Inside a fibre-optic attenuator, one tubular piece joins the rear housing to the front one and houses the sleeve that aligns two ferrules. Datum: the joint between the housings, on the axis, forward positive.

- Rear housing: resin, grips the piece from −4.0 to 0.
- Cord plug: its nose comes to −4.55, with a bore at least 3.0 mm across and 3.3 deep; the piece guides it.
- Split sleeve: 1.62 mm outside, 6.8 long, lies between −6.95 and +0.7. It must not follow the cord's 1.249 mm ferrule out.
- Hub: stem 2.0 mm across, back to −0.1; its flange must stop at +4.5.
- Front housing: bore 3.05 mm. Side grooves, 3.82 mm across, lead to two windows 1.5 wide, from +2.6 to +3.7, for a permanent snap. Slits above and below, 7.3 mm long from the joint, part this housing into two arms, one with each window, which can spring apart.
- Pull 40 N; side knock 10 N, 14.5 mm behind the joint.
- Must not reflect stray light.
- 300,000 a year.

Between the sleeve and the cord's bore there is room for a wall of about half a millimetre: 2.8 mm outside, 1.75 mm inside. Brass C360 gives that wall strength and turns quickly. It is blackened against stray light.

The bores step down from the front, 2.1, 1.75 and 1.4 mm, so one set-up drills them all. The last step leaves a lip that passes the ferrule and holds the sleeve.

A knurled land and a groove 1.5 mm long, 2.5 mm across, anchor the piece in the resin. If the groove took the side knock alone, it would see 111 MPa, against a yield of about 300.

In front, a 3.0 mm spigot fits the bore. A turned cone is milled away to leave two barbs, 4.4 mm across and 1.3 mm wide. Each catches 0.29 mm behind its window's edge, so 40 N bears on the resin at 53 MPa. The spigot's end face stops the hub.

CAD program (FreeCAD, mm):

```python
"""Sleeve holder."""

from math import radians, tan
import FreeCAD as App
import Part
from FreeCAD import Vector

EDGE = 0.15
LEAD_IN = 0.1
PLUG_L = 12
LATCH_PLANE = 8.6
CATCH_AT = 9.4
SOCKET_L = 12
NECK_L = 2.5
SOCKET_DEPTH = 10.5
TUBE_D, TUBE_L = 2.8, 3.4  # enters the nose bore of an IEC 61754-20 plug
LIP_D, LIP_L, SLEEVE_BORE, STEM_BORE, DRILL_POINT = 1.4, 0.4, 1.75, 2.1, 140
SPIGOT_D = 3
SPIGOT_TIP = 2.8
KNURL_L, GROOVE_L, GROOVE_D = 1, 1.5, 2.5  # they anchor it in the resin
BARB_D, BARB_W, BARB_LAND, BARB_ROOT_R, BARB_PLAY = 4.4, 1.3, 0.3, 0.5, 0.15  # each barb stands 0.3 into its window; the play lets the spread arms drop behind it
FERRULE_OUT = 4.95
REACH, FLOAT = 10.4, 0.85  # tip to latch plane, unmated; the core slides back, so that the cord's spring presses both end faces
HUB_L = 8.1
FLANGE_L = 3.5
SEAM_X = SOCKET_L + NECK_L
NOSE_X = SEAM_X + PLUG_L
TIP_X = NOSE_X - LATCH_PLANE + REACH
HUB_X = TIP_X - FERRULE_OUT
TUBE_X = SOCKET_DEPTH - TUBE_L
SPIGOT_X = HUB_X - FLANGE_L - FLOAT
BARB_X = NOSE_X - CATCH_AT + BARB_PLAY
STEM_X = HUB_X - HUB_L - FLOAT - EDGE


def revolve_profile(points):
    """Solid of revolution about Z from (radius, z) points"""
    wire = Part.makePolygon([Vector(r, 0, z) for r, z in points + points[:1]])
    return Part.Face(wire).revolve(Vector(0, 0, 0), Vector(0, 0, 1), 360)


def make_holder_outside():
    """From the spigot's end at z = 0: barbs, spigot, groove, knurled land, guide tube"""
    catch, floor, end = BARB_X - SPIGOT_X, SOCKET_DEPTH - SPIGOT_X, TUBE_X - SPIGOT_X
    spigot_r, groove = SPIGOT_D / 2, floor + KNURL_L
    body = revolve_profile(
        [(0, 0), (SPIGOT_TIP / 2, 0), (BARB_D / 2, catch + BARB_LAND), (BARB_D / 2, catch), (spigot_r, catch), (spigot_r, groove + GROOVE_L),
         (GROOVE_D / 2, groove + GROOVE_L), (GROOVE_D / 2, groove), (spigot_r, groove), (spigot_r, floor), (TUBE_D / 2, floor),
         (TUBE_D / 2, end + EDGE), (TUBE_D / 2 - EDGE, end), (0, end)]
    )
    # the cone is milled away but for a barb on each side
    base = Vector(0, 0, catch)
    ring = Part.makeCylinder(BARB_D, -catch, base).cut(Part.makeCylinder(spigot_r, -catch, base))
    ring.rotate(Vector(0, 0, 0), Vector(0, 0, 1), 90)  # the seam falls within the barb's width
    size = 3 * BARB_D
    waste = ring.cut(Part.makeBox(BARB_W, size, size, Vector(-BARB_W / 2, -size / 2, -size / 2)))
    roots = [
        e for e in waste.Edges
        if abs(e.CenterOfMass.z - catch / 2) < 1e-4 and abs(e.CenterOfMass.x) < BARB_W and abs(e.CenterOfMass.y) < spigot_r
    ]
    return body.cut(waste.makeFillet(BARB_ROOT_R, roots))


def make_holder_bore():
    """Drilled bores for the hub's stem and the split sleeve, and the lip that keeps the sleeve in"""
    stem, lip, end = STEM_X - SPIGOT_X, TUBE_X + LIP_L - SPIGOT_X, TUBE_X - SPIGOT_X
    point = 1 / tan(radians(DRILL_POINT / 2)) / 2
    return revolve_profile(
        [(0, 0), (STEM_BORE / 2 + LEAD_IN, 0), (STEM_BORE / 2, -LEAD_IN), (STEM_BORE / 2, stem), (SLEEVE_BORE / 2, stem - (STEM_BORE - SLEEVE_BORE) * point),
         (SLEEVE_BORE / 2, lip), (LIP_D / 2, lip - (SLEEVE_BORE - LIP_D) * point), (LIP_D / 2, end), (0, end)]
    )


result = make_holder_outside().cut(make_holder_bore())
Part.show(result)
```
